Design the hard inner body of a pliers grip. It carries the hand's force to a steel tang, and a soft cushion is moulded over it later.

Datum: the pliers' pivot, in the tang's middle plane; x along the handle, y toward the palm.

- Tang, straight and four-sided, drafted 5° from the middle plane, edges R1.2:
  - x = 12: y −0.9 to 8.1, 10.4 mm thick
  - x = 22: y −1.8 to 6.6, 8.8 mm thick
  - x = 92: y −9.2 to −3.2, 6.4 mm thick
  - x = 103: y −10.3 to −5.3, 6 mm thick
  - x = 110: y −11 to −7.4, 5.7 mm thick, then a round end
- Cushion: covers the palm side and most of both faces. Its outer faces lie 7.8 mm from the middle plane, and it needs at least 1.5 mm of depth.
- Keep behind x = 12 and on the palm side of the line falling 18° from the pivot, where the other grip begins.
- 455 N across the handle at x = 95, without turning on the tang.
- Oily hands, damp.
- One shape fits both handles, turned over: 200,000 a year.

A socket that follows the four-sided tang stops the grip turning without a pin or screw. It is 0.15 mm larger all round for glue. Its straight taper lets the mould's pin draw, and it has no barbs.

The material is rigid PVC, injection moulded: it takes glue, and a soft elastomer can bond to it. The body is symmetrical about its middle plane, which is also the mould's parting plane, so one moulding fits either handle.

It is 14 mm thick. A recess 1 mm deep on the palm side of both faces puts its floor 6 mm from the middle plane. That gives the cushion 1.8 mm of depth and a step that keeps its border thick, and leaves about 1.5 mm of PVC over the socket where the recess begins, near x = 23. At the mouth, x = 12.3, the socket is thickest and the nose rounds off, so only about 1 mm is left there.

Key holes of 2.5 to 3.5 mm at five places, with 2° of draft, anchor the cushion. Two of these places lie over the socket, where props steady the long pin against the melt.

The part in CadQuery (millimetres):

```python
"""Grip core."""

import math
import cadquery as cq

FIELD_L, FIELD_W = 140, 30  # clear of tang and grip
MOUTH = 12.3  # front face of the grip
TANG = [(10, -2.2, 9.8, 13), (12, -0.9, 8.1, 10.4), (22, -1.8, 6.6, 8.8), (92, -9.2, -3.2, 6.4), (103, -10.3, -5.3, 6), (110, -11, -7.4, 5.7)]
TANG_EDGE_R, FORGE_DRAFT = 1.2, 5
BOND_LINE = 0.15  # glue between tang and socket
CORE_T, CUSHION_T = 14, 15.6
SEAM = 0.15  # the mould's parting line, along the core's side
SEAT_DEPTH = 1  # recess that keys the cushion
ROUNDING = [(0, 0), (0.25, 0.025), (0.5, 0.11), (0.7, 0.25), (0.85, 0.45), (0.95, 0.7), (1, 1)]
CORE = [
    (7, 9, 16, 9), (6.5, 5, 16, 5), (7, 1.5, 16, 1), (9, -0.7, 16.5, -0.5),  # nose, cut off at the mouth
    (14, -3.3, 18.5, -2.3), (20, -5.3, 22, -3.7), (27, -6.7, 27, -5), (30, -7.2, 29.5, -5.5),  # collar
    (31.2, -6.9, 30.7, -5.2), (32.5, -6.5, 32, -4.8), (35, -6.6, 35, -4.9),  # step
    (42, -7, 42, -5.3), (57, -8, 57, -6.3), (71, -9, 71, -7.3), (81.5, -10, 81.5, -8.3), (92, -12, 92.5, -10.3),  # finger side
    (102, -15, 103, -13), (112.5, -19.5, 113, -17),
    (120, -23, 118.5, -19.5), (123, -23.7, 120.5, -20), (126.7, -22, 122.5, -19.3), (128.2, -18, 123, -17.7),  # end
    (126, -14.5, 121, -16.7), (118, -9.7, 116, -14), (105, -3.6, 103.5, -8.5), (90, -0.2, 89, -5),  # palm side
    (75, 2, 74.5, -2.5), (60, 4, 60, -1), (45, 6, 45, 0.5), (36, 7.3, 34, 1.5), (32, 10, 29, 5.5),
    (30.7, 14, 27.5, 9.5), (29.8, 16, 27, 11), (28.3, 16.5, 26, 11.7), (25, 15.5, 24, 11.7),  # guard
    (18, 13.5, 20, 11), (11, 11.5, 17, 10.3),
]
CUSHION = [
    (28.5, 14.7, 26.5, 11), (25, 13.6, 25, 11), (22.5, 12, 23.7, 10.3), (21.5, 9, 23, 8.5),  # front
    (21.5, 3, 23, 3.5), (23.3, -1.2, 24.5, 0), (27, -2.8, 27.5, -1.2), (35, -3.5, 35, -2),
    (45, -4, 45, -2.5), (63, -5, 63, -3.5), (78, -6, 78, -4.5), (91, -8, 91.5, -6.5), (101, -11, 101.5, -9.5),  # border
    (110, -14.5, 110.5, -13), (117, -17.5, 117, -16), (122, -19, 120.5, -17), (126.5, -18.3, 122.5, -17),
    (129.3, -16.3, 123.5, -16.7), (130.6, -14.2, 124, -16.2), (129.8, -13, 123.5, -15.7), (126.5, -11.8, 122, -15),  # flare
    (120, -9, 117.5, -13.5), (110, -4, 107.5, -10), (99, 0, 97.5, -6.3), (87, 3, 86, -3.3), (73, 5, 72.5, -1.7),  # palm side
    (57, 6.5, 56.5, -0.5), (45, 7.5, 44, 0.5), (38, 8.5, 35.5, 1.5), (34.8, 10.7, 30.5, 4.5),
    (33, 13.5, 28.5, 8), (31.8, 15, 27.7, 10),  # thumb guard
]
BORDER = 18  # so many of the cushion's points border the core's faces
KEYS = [(26.5, 10, 3), (56, -1, 2.5), (84, -4, 2.5), (115.5, -13.5, 3.5), (121, -15, 3.5)]
KEY_DRAFT = 2


def tang_section(x, inner, outer, thick, gap):
    """Across the tang, drafted from the middle plane."""
    w, h = (outer - inner) / 2 + gap, thick / 2 + gap
    top = w - h * math.tan(math.radians(FORGE_DRAFT))
    middle = (inner + outer) / 2
    points = [(w, 0), (top, h), (-top, h), (-w, 0), (-top, -h), (top, -h)]
    section = cq.Wire.makePolygon([cq.Vector(x, middle + y, z) for y, z in points], close=True)
    return section.fillet2D(TANG_EDGE_R + gap, [v for v in section.Vertices() if abs(v.Z) > 1])


def tang(gap=0):
    """The forged tang with its round end, or the socket that lies a gap away from it."""
    sections = [tang_section(*row, gap) for row in TANG]
    end_face = cq.Face.makeFromWires(sections[-1])
    end = end_face.Center()
    side = cq.Workplane("XZ", origin=end.toTuple()).rect(FIELD_W, FIELD_W).extrude(FIELD_W)
    half = end_face.intersect(side.val()).Faces()[0]
    round_end = cq.Solid.revolve(half, 180, end, end + cq.Vector(0, 0, 1))
    return cq.Workplane(obj=cq.Solid.makeLoft(sections, True)).union(cq.Workplane(obj=round_end))


def level(rows, points):
    """A flat face inside a smooth outline, which has a point for each row."""
    steps = [0.0]
    for a, b in zip(rows, rows[1:] + rows[:1]):
        steps.append(steps[-1] + math.dist(a[:2], b[:2]))
    outline = cq.Edge.makeSpline(points, periodic=True, parameters=steps)
    return cq.Face.makeFromWires(cq.Wire.assembleEdges([outline]))


def pad(rows, thick):
    """The upper half of a grip's body, which rounds from the parting line up to a flat face."""
    levels = [
        level(rows, [cq.Vector(x + (u - x) * inset, y + (v - y) * inset, rise * thick / 2) for x, y, u, v in rows])
        for rise, inset in ROUNDING
    ]
    return cq.Workplane(obj=cq.Solid.makeLoft([face.outerWire() for face in levels]))


def core_half():
    """The upper half of the hard core, without its socket."""
    seam = [cq.Vector(x, y, 0) + cq.Vector(x - u, y - v, 0).normalized() * SEAM for x, y, u, v in CORE]
    rim = cq.Solid.extrudeLinear(level(CORE, seam), cq.Vector(0, 0, SEAM))
    behind_mouth = cq.Workplane("YZ", origin=(MOUTH, 0, 0)).rect(FIELD_L, FIELD_L).extrude(FIELD_L)
    seat = (
        cq.Workplane("XY", origin=(0, 0, CORE_T / 2 - SEAT_DEPTH))
        .spline([row[2:] for row in CUSHION[:BORDER]])
        .lineTo(FIELD_L, 0)
        .lineTo(FIELD_L, FIELD_W)
        .close()
        .extrude(2 * SEAT_DEPTH)
    )
    half = pad(CORE, CORE_T).union(cq.Workplane(obj=rim)).intersect(behind_mouth).cut(seat)
    for x, y, d in KEYS:
        top_r = d / 2 + CUSHION_T / 2 * math.tan(math.radians(KEY_DRAFT))
        key = cq.Solid.makeCone(d / 2, top_r, CUSHION_T / 2, cq.Vector(x, y, 0))
        half = half.cut(cq.Workplane(obj=key))
    return half


result = core_half().mirror("XY", union=True).cut(tang(BOND_LINE))
```
